We need the piece that completes the circle at one end of a half-round ladder rail, so that the closed pole has a full round foot.

Datum: the rail's flat face, and the rail's end as z = 0.
- Rail: mahogany, grain lengthwise, 39 mm radius. It has holes for 8 × 30 mm dowels, 16 mm deep, on the centreline at z = 68.8 and 208.8.
- A metal cap slips over both pieces at z = 0: inside radius 39.3, inside corner radius 2.5.
- A 3.5 mm wood screw enters the end 16 mm from the flat face, on the centreline, and reaches 24.3 mm deep.
- At the far end another rail's tip sweeps past. When closed, its face lies at z = 262.6 at the flat face and falls outward at 10°. Leave 4 mm there for a cover plate and running gap.

The foot takes up to 1,000 N. Dry rooms. 200 a year.

The block and rail share one glue face and one cap, so I use the same mahogany with the grain the same way, and they move together. The joint is about 78 × 258 mm. Even if all 1,000 N went through it in shear, that is 0.05 MPa, so two dowels are there to locate it. Their holes are 8.1 mm across and 16 mm deep, to match the rail.

It is sawn from planed board with its far end already sloped, drilled while square, then routed to a 39 mm half round. The far end leaves the flat face at z = 258.6 and falls outward at 10°, parallel to the passing tip, which keeps the 4 mm for plate and gap. At the cap end a 2 mm chamfer on the round edge clears the cap's inside corner. A 2.5 mm pilot, 25 mm deep, takes the screw without splitting the end grain.

The part in FreeCAD (millimetres):

```python
"""Block. Its flat face is on x = 0; z = 0 is the cap's outer face, 1.2 mm below the end of the wood."""

from math import acos, cos, degrees, radians, sin, tan

import FreeCAD as App
import Part
from FreeCAD import Vector

WIDTH = 318
POLE_R = 40
LEATHER = 1
WOOD_R = POLE_R - LEATHER
CLEAR = WIDTH - 2 * POLE_R
SLOPE = 10  # of tips and blocks, which pass each other on an arc
PIVOT_X = 16  # behind the flat face
SPAN = CLEAR + 2 * PIVOT_X
FOLD = degrees(acos(2 * PIVOT_X / SPAN))
RISE = SPAN * sin(radians(FOLD))
CAP_T = 1.2
END_CHAMFER = 2  # on the wood, clears the cap's corner
PLATE_T = 2
LEAN = 15  # of the ladder in use, from upright
TIP_LEAN = degrees(acos(cos(radians(LEAN)) * cos(radians(SLOPE))))  # of a tip's end from the floor
SOLE_RIM = 3.5
SOLE_T = 7  # in the middle; the bevel from there to the rim lies flat on the floor in use
ROUND_SOLE_R = 37
ROUND_SCREWS = [(16, 0), (-16, 0)]
ROUND_STANCE = SOLE_RIM * cos(radians(LEAN)) + ROUND_SOLE_R * sin(radians(LEAN))  # from the floor to the brass end's centre, in use
TIP_STANCE = SOLE_RIM * cos(radians(TIP_LEAN)) + POLE_R * sin(radians(TIP_LEAN))
TIP_SHORT = (TIP_STANCE - ROUND_STANCE) / cos(radians(LEAN))  # at the flat face, so that both feet bear with the rungs level
TIP_GAP = 2  # to the block, when closed
BLOCK_Z = RISE + TIP_SHORT - TIP_GAP - (SOLE_T + PLATE_T) / cos(radians(SLOPE))
DOWEL_Z = [70, 210]
DOWEL_HOLE_D, DOWEL_DEPTH = 8.1, 16
PILOT_D = 2.5  # for the 3.5 mm wood screw
SOLE_PILOT_DEPTH = 25


def half_round(radius, start, end):
    a = Vector(0, -radius, start)
    b = Vector(0, radius, start)
    arc = Part.Arc(a, Vector(radius, 0, start), b).toShape()
    flat = Part.LineSegment(b, a).toShape()
    return Part.Face(Part.Wire([arc, flat])).extrude(Vector(0, 0, end - start))


end = BLOCK_Z

# the end falls outward from the flat face
slope_cut = Part.Face(
    Part.makePolygon(
        [
            Vector(0, -POLE_R, end),
            Vector(POLE_R, -POLE_R, end - POLE_R * tan(radians(SLOPE))),
            Vector(POLE_R, -POLE_R, end),
            Vector(0, -POLE_R, end),
        ]
    )
).extrude(Vector(0, 2 * POLE_R, 0))

wood = half_round(WOOD_R, CAP_T, end)
end_arc = [
    e
    for e in wood.Edges
    if isinstance(e.Curve, Part.Circle) and abs(e.CenterOfMass.z - CAP_T) < 0.01
]
wood = wood.makeChamfer(END_CHAMFER, end_arc)
wood = wood.cut(slope_cut)

for z in DOWEL_Z:
    wood = wood.cut(
        Part.makeCylinder(DOWEL_HOLE_D / 2, DOWEL_DEPTH, Vector(0, 0, z), Vector(1, 0, 0))
    )
for x, y in ROUND_SCREWS[:1]:
    wood = wood.cut(Part.makeCylinder(PILOT_D / 2, SOLE_PILOT_DEPTH, Vector(x, y, CAP_T)))

result = wood
Part.show(result)
```
